Subject: the repeating element of a bold bracelet chain. There are 25 in a bracelet and 2,000 bracelets a year, so 50,000 pieces.

Each one hooks through its identical neighbours, set about a quarter turn apart, and has to roll and slide in them. Outside size 10 to 12.5 mm. Taut, each should advance the chain by 7.5 to 9 mm. Finished weight 0.5 to 0.8 g.

The chain must take 35 N without parting. On the first and last one, that pull arrives at a single point on the outside, through a small soldered fitting.

It rubs on its neighbours, on skin and on sleeves all day, and gets washed. Polished silver is the look, solid silver is too dear, and nickel is out.

In solid wire, 0.8 g looks thin at this size, so I use a broad thin band. Flat brass C260 wire is curled, domed while the ring is still single, hooked in, closed and hard soldered. At 50,000 a year that is chain-machine work. Thick silver plate follows.

The band is 11.3 mm outside, 4.5 mm wide and 0.5 mm thick. Its volume is about 75 mm³, so 0.64 g of brass, and just over 0.7 g plated.

The 4 mm dome keeps edges off the skin and more than doubles the bending inertia of a flat band. It also turns the rims inward, so taut neighbours bear on both rims and advance about 8.2 mm. The rims are fully rounded because they rub there, and there the plate will wear first.

Pulled at one point, a soft end link takes a slight set from about 22 N, but I estimate that it holds its shape to about 64 N.

The model, in CadQuery:

```python
"""Link."""

import math
import cadquery as cq

LINK_D, LINK_W, LINK_WALL, LINK_DOME = 11.3, 4.5, 0.5, 4

# Its butt seam is hard soldered and burnished smooth
middle = LINK_DOME - LINK_WALL / 2
half = math.asin((LINK_W - LINK_WALL) / 2 / middle)


def crown(radius, angle):
    """Point on the domed section, from the centre of its arc."""
    return (
        LINK_D / 2 - LINK_DOME + radius * math.cos(angle),
        radius * math.sin(angle),
    )


inner = LINK_DOME - LINK_WALL
link = (
    cq.Workplane("XZ")
    .moveTo(*crown(LINK_DOME, -half))
    .threePointArc(crown(LINK_DOME, 0), crown(LINK_DOME, half))
    .tangentArcPoint(crown(inner, half), relative=False)
    .threePointArc(crown(inner, 0), crown(inner, -half))
    .tangentArcPoint(crown(LINK_DOME, -half), relative=False)
    .close()
    .revolve(360, (0, 0), (0, 1))
)

result = link
```
